This frame holds the rear of a drone's removable wing on the fuselage. Datum: x from the centre line, z from the ground, in mm.

Hull inside half widths: 139 at z 357 (just below its rim), 121 at 253, 102 at 201; keel 180, with a tape 20 wide and 0.3 thick along it. Foam strips, 6 thick, line the hull's flanks from z 348 up.

Two aluminium wing fittings, 10 wide, stand against the front face at x ±124. Each has a tongue 8 high centred at z 333, and M3 threads at z 343 and 323. In a hard landing each presses down with 180 N.

A battery tray 140 wide (underside z 201.5), an equipment deck 200 wide (underside z 315.5) and two 8 mm tubes (x ±90, z 284) run into the frame. An autopilot, 79 wide, stands through its plane from z 320 to 343. Leads pass above the tray and beside the autopilot. Yearly number: 150.

The wing fittings set the strength here, and the autopilot sets the shape. A laser-cut sheet of 1.5 mm phenolic laminate is enough: 180 N on a tongue 10 wide is 12 MPa of bearing pressure.

Each fitting gets a mortise of 10.25 by 8.25 for its tongue and two 3.4 holes for its screws. The tongue carries the load and the screws keep it seated.

The upper opening is 210 wide and runs from z 315.5 to 346. The deck rests on its lower edge, and the autopilot clears its upper edge by 3 mm. The lower opening, 152 wide, starts at the tray's underside and lets the leads through. Between the two a crosspiece of 11.5 mm ties the flanks together, and 11 mm remain along the top.

The top corners are cut down to z 348 for the foam strips, and the keel edge is notched over its tape.

The part in CadQuery (millimetres):

```python
"""Rear wing frame, drawn flat: x is the brief's x, y is its height z, and the thickness runs from the rear face at z = 0 to the front face at z = 1.5."""

import math
import cadquery as cq

SIDES = (1, -1)
PLATE, FITTING = 1.5, 10  # ribs and frames; aluminium hardpoints
TAPE = (20, 0.3)
BOND = 0.15  # bond line round a rib
CUT_PLAY = 0.25
EDGE = 1.5
WING_Z = 366
CENTRE = (0.05, 0, 620, 746, 748)  # slope of the lower flank, x0, x1, trail0, trail1
ROOT_RIB_X = 124
ROOT_SEAT_Z = -6
WING_TENON = (23, 31)
WING_BLOCK_SCREWS = (17, 37)
SADDLE_SEAL = (6, 15)
SEAL_SQUEEZE = 1.2
POD_WALL, POD_END = 0.9, 1062
POD = [(0, 10, 252, 244), (12, 35, 255, 233), (35, 61, 260, 217), (80, 90, 270, 200), (150, 116, 287, 187), (240, 132, 307, 180), (340, 140, 331, 179),
       (446, 146, 355, 179), (560, 146, 357, 179), (700, 140, 357, 179), (780, 128, 347, 179), (860, 107, 335, 192), (960, 78, 319, 229), (1030, 54, 308, 254), (POD_END, 38, 303, 265)]
FRAME_Y = 691
TRAY_Z, DECK_Z = 201.5, 315.5
LONGERON = (90, 284)
LONGERON_D = 8
LINING = POD_WALL + BOND  # the depth of what is bonded into the shells


def sin(angle):
    return math.sin(math.radians(angle))


def cos(angle):
    return math.cos(math.radians(angle))


def faired(rows, at):
    """The sizes at a place, on curves through the rows that never overshoot them."""
    at = min(max(at, rows[0][0] - 0.3), rows[-1][0] + 0.3)
    k = min(max(sum(r[0] <= at for r in rows) - 1, 0), len(rows) - 2)

    def slope(i, j):
        p, q = ((rows[n + 1][j] - rows[n][j]) / (rows[n + 1][0] - rows[n][0]) for n in (max(i - 1, 0), min(i, len(rows) - 2)))
        return 2 * p * q / (p + q) if p * q > 0 else 0

    h = rows[k + 1][0] - rows[k][0]
    t = (at - rows[k][0]) / h
    return [(1 + 2 * t) * (1 - t) ** 2 * rows[k][j] + t * (1 - t) ** 2 * h * slope(k, j) + t * t * (3 - 2 * t) * rows[k + 1][j] + t * t * (t - 1) * h * slope(k + 1, j) for j in range(1, len(rows[0]))]


def within(size, at, wall):
    """What is left of a size that changes along a shell, inside its wall."""
    return min(size(at + wall * sin(a)) - wall * cos(a) for a in range(-80, 81, 5))


def bezier(points, t):
    n = len(points) - 1
    return sum(math.comb(n, k) * t ** k * (1 - t) ** (n - k) * p for k, p in enumerate(points))


def place_on(points, axis, value):
    """Where a Bezier curve has this first or second coordinate."""
    low, high, rising = 0, 1, points[-1][axis] > points[0][axis]
    for _ in range(20):
        t = (low + high) / 2
        low, high = (t, high) if (bezier([p[axis] for p in points], t) < value) == rising else (low, t)
    return t


def curve_at(points, axis, value):
    return [bezier([p[j] for p in points], place_on(points, axis, value)) for j in (0, 1)]


def inset(points, walls):
    """The points of the Bezier curve that runs a wall further to the right; walls: where it faces along u, and along v."""
    outer, last = [complex(*p) for p in points], len(points) - 1
    tangents = [bezier([b - a for a, b in zip(outer, outer[1:])], k / last) for k in range(last + 1)]
    shifts = [0j] * len(points)
    for k, tangent in list(enumerate(tangents)) * 12:
        normal = -1j * tangent / abs(tangent)
        shifts[k] += normal * (walls[0] * normal.real ** 2 + walls[1] * normal.imag ** 2 - (bezier(shifts, k / last) / normal).real)
    return [((p + s).real, (p + s).imag) for p, s in zip(outer, shifts)]


def slot(width, length, radius, x=0, y=0):
    return cq.Workplane(origin=(x, y, PLATE / 2)).box(width, length, PLATE).edges("|Z").fillet(radius)


def strip(u, v):
    return cq.Workplane(origin=(min(u), min(v), 0)).box(abs(u[1] - u[0]), abs(v[1] - v[0]), PLATE, centered=False)


def hull_curve(y, wall):
    """From a little above the chine down to the keel."""
    width, chine, keel = faired(POD, y)
    depth, square = chine - keel, (width / max(row[1] for row in POD)) ** 4
    above, lean, fall = 1 + 0.04 * depth, min(0.16, 0.2 * width / depth), (0.7 + 0.12 * square) * depth
    bilge = width - lean * depth
    curve = [(width + lean * above, chine + above), (width - lean * fall, chine - fall), (bilge * (0.97 + 0.03 * square), keel + 0.016 * width + 0.03 * depth * (1 - square)),
             (bilge * (0.7 + 0.12 * square), keel + 0.011 * width), (0, keel)]
    curve = inset(curve, (width - within(lambda v: faired(POD, v)[0], y, wall), -keel - within(lambda v: -faired(POD, v)[2], y, wall)))
    return [*curve[:-1], (0, curve[-1][1])]


def opening(half, z0, z1):
    return slot(2 * half, z1 - z0, 4, 0, (z0 + z1) / 2)


def under_wing(y):
    """The flat flank of the wing's lower side, at the root rib."""
    slope, x0, x1, trail0, trail1 = CENTRE
    trail = trail0 + (ROOT_RIB_X - x0) / (x1 - x0) * (trail1 - trail0)
    return WING_Z - EDGE - slope * (trail - y)


chine = faired(POD, FRAME_Y)[1]
side = hull_curve(FRAME_Y + PLATE, LINING)
frame = (
    cq.Workplane("XY")
    .bezier(side)
    .bezier([(-x, z) for x, z in side[::-1]])
    .close()
    .extrude(PLATE)
    .intersect(strip((-200, 200), (100, chine)))
    .cut(opening(76, TRAY_Z, 304))
    .cut(opening(105, DECK_Z, 346))
)

# a mortise and two screws for each block, and a notch for each saddle seal
top, (a, b) = WING_Z + ROOT_SEAT_Z, WING_TENON
seal = under_wing(FRAME_Y) + SEAL_SQUEEZE - SADDLE_SEAL[1]
seal_x = curve_at(hull_curve(FRAME_Y, POD_WALL), 1, seal)[0] - SADDLE_SEAL[0]
for s in SIDES:
    frame = frame.cut(slot(FITTING + CUT_PLAY, b - a + CUT_PLAY, 0.1, s * ROOT_RIB_X, top - (a + b) / 2))
    frame = frame.cut(strip((s * seal_x, s * 200), (seal, 400)))

# Where the tape behind the keel crosses the frame
width, depth = TAPE
floor = max(curve_at(hull_curve(at, LINING), 0, width / 2)[1] for at in (FRAME_Y, FRAME_Y + PLATE))
frame = frame.cut(strip((-width / 2 - 0.5, width / 2 + 0.5), (100, floor + depth + 0.4)))

result = (
    frame
    .pushPoints([(s * LONGERON[0], LONGERON[1]) for s in SIDES])
    .circle((LONGERON_D + CUT_PLAY) / 2)
    .cutThruAll()
    .pushPoints([(s * ROOT_RIB_X, top - drop) for s in SIDES for drop in WING_BLOCK_SCREWS])
    .circle(3.4 / 2)
    .cutThruAll()
)
```
